A load sensor slides into the open lower end of a crutch's leg. This is its housing.

Distances are from the end of the crutch tube, up into it.

- Crutch tube: 18.3 mm bore, 22 mm outside. The sensor must stay in when the crutch is lifted, but pull out by hand, without marking or drilling the tube.
- Plunger: 12 mm, guided here, with 12 mm of travel. Its collar, 14.6 mm across, rests at 18 mm when unloaded.
- Spring: 14.5 mm outside, from 25 to 88 mm.
- Sensor head: closes the top with an M16 × 1 male thread, its shoulder at 94 mm.
- At full travel a 19 mm wide stub on the plunger, its edge chamfered by 0.5 mm, meets the housing, 4 mm outside the tube, and passes on up to 890 N.
- Damp floors, daily use.
- 50 pieces a year.

Every feature is round, so the housing is turned, from 7075-T6. It is anodised, since this alloy pits in the damp when bare.

A 22 mm flange, 4 mm thick, sits on the tube's end and matches its outside. The stub lands on it over about 140 mm², so 890 N is only 6 MPa, and the load goes straight into the tube.

Above the flange the body is 18.2 mm across. Two grooves of 15.8 mm diameter hold 16 × 1.5 O-rings. The tube squeezes them by 17%, and their friction holds the sensor in while a hand can still pull it out.

The plunger's bore is 12 mm over 22 mm, and ends in the shoulder where the collar rests. Both grooves lie over this narrow bore, with 1.9 mm of wall under them. Over the spring's room, bored 15 mm, only 0.4 mm would remain.

The top 8 mm is threaded M16 × 1 for the head, with 1.1 mm of wall outside the thread.

The model, in CadQuery:

```python
"""Sensor body."""

import cadquery as cq

CRUTCH_BORE = 18.3
O_RINGS = (5, 13)
O_RING_GROOVE = 15.8
PLUNGER_D = 12
SENSOR_BODY = (98, 22)  # length, guide

(length, guide), d = SENSOR_BODY, CRUTCH_BORE - 0.1

# flange and stem
body = (
    cq.Workplane("XY", origin=(0, 0, -4))
    .circle(22 / 2)
    .extrude(4)
    .faces("<Z")
    .edges()
    .chamfer(0.5)
)
stem = cq.Workplane("XY").circle(d / 2).extrude(length - 4).faces(">Z").edges().chamfer(0.3)
body = body.union(stem)

# O-ring grooves
grooves = (
    cq.Workplane("XY")
    .pushPoints([(0, 0)])
    .circle(CRUTCH_BORE / 2)
    .circle(O_RING_GROOVE / 2)
    .extrude(2)
)
for z in O_RINGS:
    body = body.cut(grooves.translate((0, 0, z - 1)))

# stepped bore, from the top
body = (
    body.copyWorkplane(cq.Workplane("XY", origin=(0, 0, length - 4)))
    .circle(16 / 2)
    .cutBlind(-8)
    .copyWorkplane(cq.Workplane("XY", origin=(0, 0, length - 4)))
    .circle(15 / 2)
    .cutBlind(guide - length)
    .copyWorkplane(cq.Workplane("XY", origin=(0, 0, length - 4)))
    .circle(PLUNGER_D / 2)
    .cutBlind(-length)
)

result = body
```
